Design the seal between the foot of a robot's base and the lower rim of its removable rear cover, for 300 robots a year in press shops (IP54). Measured back from the robot's swing axis and out from its middle plane, the flat sill's edge runs from (56, 85) to (68, 85), slants to (129, 28.7), crosses straight over and returns on the other side; these corners are rounded by 6 and 10 mm, the edge has a 0.5 mm chamfer, and the land reaches at least 4.6 mm inward from that edge. The cover's rim is 4 mm thick, follows that edge up to 1 mm outside it, starts at 56.85, where it squeezes a 1 mm rubber gasket to 0.85 mm against the housing's upright face at 56, and stands 2 mm above the sill; it is drawn off to the rear for service, and the seal must stay behind on the sill.

The rim doesn't press down on the sill, since the cover is screwed on from behind. The seal therefore has to fill a fixed 2 mm gap by its own spring. Solid rubber would need a close gap between two castings, while foam takes up their scatter with little force. I use 3 mm closed-cell foam of nitrile rubber, which stands oil and is squeezed by a third. Open-cell foam would soak up oil and water and let them through.

The strip is one piece, knife-cut from sheet, so there is no joint at the corners. It must not be laser-cut: nitrile foam is mostly blended with PVC, which gives off hydrogen chloride when it burns. It is 4 mm wide, like the rim above it, and lies 0.5 mm inside the sill's edge on the flanks, so that it doesn't show. At the back it ends at 129 mm, where 3 mm of the rim still covers it, 2.5 mm over the flat and 0.5 mm over the chamfer. Both ends stop 0.2 mm behind the cover's front face. The strip is laid with its ends against the gasket, since a slit there would let splashes in. It is stuck to the sill, and the cover slides off over it. On the way back the rim meets foam that stands 1 mm higher than its underside, and on bare foam it can roll the strip up or peel it off. So a 0.1 mm polyester sheet is first laid over the foam and down over the sill's edge, and taped to the sill's upright side. The rim slides over the sheet's round shoulder and presses the foam down, while the tape takes the drag. The sheet is a band that follows the strip: it ends at the foam's inner edge and short of the gasket, and its hanging part is slit at the corners, so that it folds down there. Before the screws are tightened, the tape is taken off and the sheet is pulled out to the rear. It is needed each time the cover goes on, so one is supplied with each robot. The model still lacks this sheet.

CAD program (CadQuery, mm):

```python
"""Sill strip."""

import cadquery as cq

SQUEEZED = 0.85

BASE_HALF = 85
SEAM_X = 56
COVER_X = SEAM_X + SQUEEZED
FOAM = 3  # 1 more than the gap: a loose polyester sheet guides the cover's rim over it

WIDTH = 4
thickness = FOAM


def plate(x):
    """A plate inside the line that runs round the back, starting at x."""
    y = BASE_HALF - 0.5
    return (
        cq.Workplane("XY")
        .polyline([(x, -y), (68, -y), (129, -28.5), (129, 28.5), (68, y), (x, y)])
        .close()
        .extrude(thickness)
        .edges("|Z").edges(">>X[1]").fillet(7)
        .edges("|Z").edges(">X").fillet(11)
    )


# The inside runs out past the open ends of the strip
inside = (
    plate(COVER_X + 0.2 - 2 * WIDTH)
    .faces(">Z").wires().toPending()
    .offset2D(-WIDTH)
    .extrude(-thickness, combine=False)
)

# A band 4 wide inside a line that runs round the back
result = plate(COVER_X + 0.2).cut(inside)
```
